A spinning shield is wanted for each side of a sealed ball bearing, 200,000 a year in all. It throws off dirt and water before they reach the rubber seal behind it. Axial sizes run from the ball centres.

- It turns with the inner ring, whose outside is 29 mm h6 and plain, at up to 5,300 rpm. It must not slip or walk off.
- The stationary outer ring has a 41 mm mouth from 7.5 mm to its end face at 8.5 mm.
- The seal and its steel rim reach out to 7.5 mm.
- Screw holes in the inner ring begin at 10.6 mm.
- It meets dust, chaff and splashed water.

A narrow gap that moves is the aim, so the rim runs inside the outer ring's mouth. At 40.4 mm across it leaves 0.3 mm all round, and it clears the seal's steel rim by 0.4 mm.

The part is pressed from 0.5 mm DC01 and blackened against rust. Its collar has a 28.93 mm bore, held to -0.03 and +0.035 mm, so it is 0.02 to 0.10 mm tight on the shaft ring and needs no fastener. About 1.5 mm of the collar is straight and grips.

The collar turns inward, toward the seal, and on a flat disc that would leave no straight length for the grip. So the collar rises to 10.2 mm, 0.4 mm short of the screw holes, and the sheet then steps back down at 36.4 mm in diameter to the rim at 8.4 mm. The step also stiffens the thin disc. All bends have a 0.5 mm inside radius.

The model, in CadQuery:

```python
"""Slinger."""

import cadquery as cq

LAND = 29
SLINGER_T, SLINGER_BEND, SLINGER_OUT, SLINGER_BEAD = 0.5, 0.5, 40.4, 36.4
SLINGER_BORE = LAND - 0.07  # its collar turns inward; it is pressed on until the tool lands on the ring's face
COLLAR_Z, RIM_Z, BEAD_Z = 7.7, 8.4, 10.2

bore, bead, t = SLINGER_BORE / 2, SLINGER_BEAD / 2, SLINGER_T
r_in, r_out = SLINGER_BEND, SLINGER_BEND + t  # inside and outside of each bend

slinger = (
    cq.Workplane("XZ")
    .moveTo(bore, COLLAR_Z)
    # upper skin, from the collar out to the rim
    .vLineTo(BEAD_Z - r_out)
    .tangentArcPoint((r_out, r_out))
    .hLineTo(bead - r_out)
    .tangentArcPoint((r_out, -r_out))
    .vLineTo(RIM_Z + r_in)
    .tangentArcPoint((r_in, -r_in))
    .hLineTo(SLINGER_OUT / 2)
    # lower skin, back to the collar
    .vLineTo(RIM_Z - t)
    .hLineTo(bead + r_in)
    .tangentArcPoint((-r_out, r_out))
    .vLineTo(BEAD_Z - t - r_in)
    .tangentArcPoint((-r_in, r_in))
    .hLineTo(bore + t + r_in)
    .tangentArcPoint((-r_in, -r_in))
    .vLineTo(COLLAR_Z)
    .close()
    .revolve(360, (0, 0, 0), (0, 1, 0))
)

result = slinger
```
